This part joins a servo motor to the shoulder reducer of a palletizing robot and closes the reducer's grease room. Distances run back from the rear face of the reducer's flange.

- Reducer: flange 221 mm; rear spigot 185.98 mm, 27 mm long; inside it a 160 mm carrier turns and reaches 30 mm.
- Sixteen M10 screws on a 204 mm circle pass the reducer's flange into the housing. The reducer must stay held while this part is off.
- Motor: face at 64 mm, 130 mm square, spigot 110 × 5 mm, four M8 screws on 145 mm, mass 13 kg.
- The motor's shaft alone carries the reducer's input, so the two axes must agree within 0.03 mm.
- The input is 35 mm across where it leaves the grease; a 35 × 52 × 7 lip seal is in stock.
- Grease must be renewed without dismantling.
- 300 a year.

The 0.03 mm between motor and reducer decides the form: a cup with all its centring bores on one axis, turned from a slug of 6061-T6. Its 186 mm bore slides over the reducer's spigot, and a 110 mm bore takes the motor's.

Eight of the sixteen screws pass through the cup's rim. The other eight stand in notches, 20 mm wide and 12 mm deep, which clear their heads, 10 mm high. They hold the reducer when the cup comes off.

The through screws bear on aluminium. At 48 N m each pulls about 25 kN on 106 mm² under its head, or 236 MPa, so they must not be tightened further.

Inside, the floor lies 1 mm behind the turning carrier. A 52 mm seat holds the lip seal, with a 20° lead-in, and a ledge lets the spigot's end squeeze an O-ring. Two M6 ports, 146 mm apart, let new grease in and old grease out.

CAD program (CadQuery, mm):

```python
"""Shoulder flange. Z runs forward, away from the motor, from the front face of the reducer's flange; the rear face, from which the brief measures, is at Z = -20."""

import math
import cadquery as cq

CORD_DEPTH = 2.4
LEAD_IN = 0.5
SEAL_SLOPE = 20  # of every lead-in that a seal's lip, its rim or an O-ring passes, DIN 3760 and 3771
SEAL_MOUTH = 1
TAIL_W = -50
HOUSING_W = -62
MOTOR_W = -84
CARRIER_PROUD = 3
SHOULDER_CASE_D, SHOULDER_CASE_T, SHOULDER_SPIGOT_D, SHOULDER_CASE_PCD, SHOULDER_CASE_N = 221, 20, 186, 204, 16  # the shoulder's, RV-125N class
SHOULDER_CARRIER_D = 160
GREASE_PORTS = [(0, 73), (0, -73)]
RIM_W = -65
RIM_NOTCH = (20, 12)
MOTOR_BOSS_D = 174
SHOULDER_RING_W = TAIL_W + CARRIER_PROUD - CORD_DEPTH  # the ledge on which the spigot's end squeezes the O-ring
BIG_MOTOR = (130, 110, 5, 145, 8, 12, 22, 55, 6)
SEAL_D = 52
THREAD = {3: (0.5, 2.5, 3.4, 6.5, 5.5, 2.5), 4: (0.7, 3.3, 4.5, 8, 7, 3), 5: (0.8, 4.2, 5.5, 10, 8.5, 4), 6: (1, 5, 6.6, 11, 10, 5), 8: (1.25, 6.8, 9, 15, 13, 6), 10: (1.5, 8.5, 11, 18, 16, 8), 12: (1.75, 10.2, 13.5, 20, 18, 10)}


def circle_of(pcd, count, start=0):
    angles = [math.radians(start + 360 * k / count) for k in range(count)]
    return [(pcd / 2 * math.cos(a), pcd / 2 * math.sin(a)) for a in angles]


COLLAR_SCREWS = circle_of(SHOULDER_CASE_PCD, SHOULDER_CASE_N, 180 / SHOULDER_CASE_N)
RIM_SCREWS = COLLAR_SCREWS[1::2]


def bore(body, places, z, d, depth):
    """A flat-bottomed hole at each place, upward from a face at height z."""
    return body.cut(cq.Workplane("XY", origin=(0, 0, z)).pushPoints(places).circle(d / 2).extrude(depth))


def tapped(body, places, z, d, depth):
    """A blind thread, with its tap drill three pitches deeper."""
    body = bore(body, places, z, d, depth)
    return bore(body, places, z, THREAD[d][1], depth + 3 * THREAD[d][0])


def motor_holes(body, motor):
    """A flange's threads for its motor, and its grease ports."""
    body = tapped(body, circle_of(motor[3], 4, 45), MOTOR_W, 8, 15)
    body = bore(body, GREASE_PORTS, MOTOR_W, 6, 10)
    return bore(body, GREASE_PORTS, MOTOR_W, THREAD[6][1], 40)


boss_r, case_r = MOTOR_BOSS_D / 2, SHOULDER_CASE_D / 2
outside = [
    (boss_r - LEAD_IN, MOTOR_W),
    (boss_r, MOTOR_W + LEAD_IN),
    (boss_r, RIM_W),
    (case_r - LEAD_IN, RIM_W),
    (case_r, RIM_W + LEAD_IN),
    (case_r, -SHOULDER_CASE_T - LEAD_IN),
    (case_r - LEAD_IN, -SHOULDER_CASE_T),
]

floor, end = MOTOR_W + BIG_MOTOR[2] + 1, TAIL_W - 1
motor_r, shaft_r, seal_r = BIG_MOTOR[1] / 2, 42 / 2, SEAL_D / 2
cup_r, spigot_r = (SHOULDER_CARRIER_D + 6) / 2, SHOULDER_SPIGOT_D / 2
inside = [
    (motor_r + LEAD_IN, MOTOR_W),
    (motor_r, MOTOR_W + LEAD_IN),
    (motor_r, floor),
    (shaft_r + LEAD_IN, floor),
    (shaft_r, floor + LEAD_IN),
    (shaft_r, HOUSING_W + 2 - LEAD_IN),
    (shaft_r + LEAD_IN, HOUSING_W + 2),
    (seal_r, HOUSING_W + 2),
    (seal_r, end - SEAL_MOUTH),
    (seal_r + SEAL_MOUTH * math.tan(math.radians(SEAL_SLOPE)), end),
    (cup_r, end),
    (cup_r, SHOULDER_RING_W - LEAD_IN),
    (cup_r + LEAD_IN, SHOULDER_RING_W),
    (spigot_r, SHOULDER_RING_W),
    (spigot_r, -SHOULDER_CASE_T - LEAD_IN),
    (spigot_r + LEAD_IN, -SHOULDER_CASE_T),
]

flange = cq.Workplane("XZ").polyline(outside + inside[::-1]).close().revolve(360, (0, 0, 0), (0, 1, 0))

width, depth = RIM_NOTCH
notches = (
    cq.Workplane("XY", origin=(0, 0, -SHOULDER_CASE_T))
    .polarArray(SHOULDER_CASE_PCD / 2, 180 / SHOULDER_CASE_N, 360, SHOULDER_CASE_N // 2)
    .rect(2 * width, width)
    .extrude(-depth)
)
flange = flange.cut(notches)
flange = bore(flange, RIM_SCREWS, RIM_W, THREAD[10][2], -SHOULDER_CASE_T - RIM_W)
flange = motor_holes(flange, BIG_MOTOR)

result = flange
```
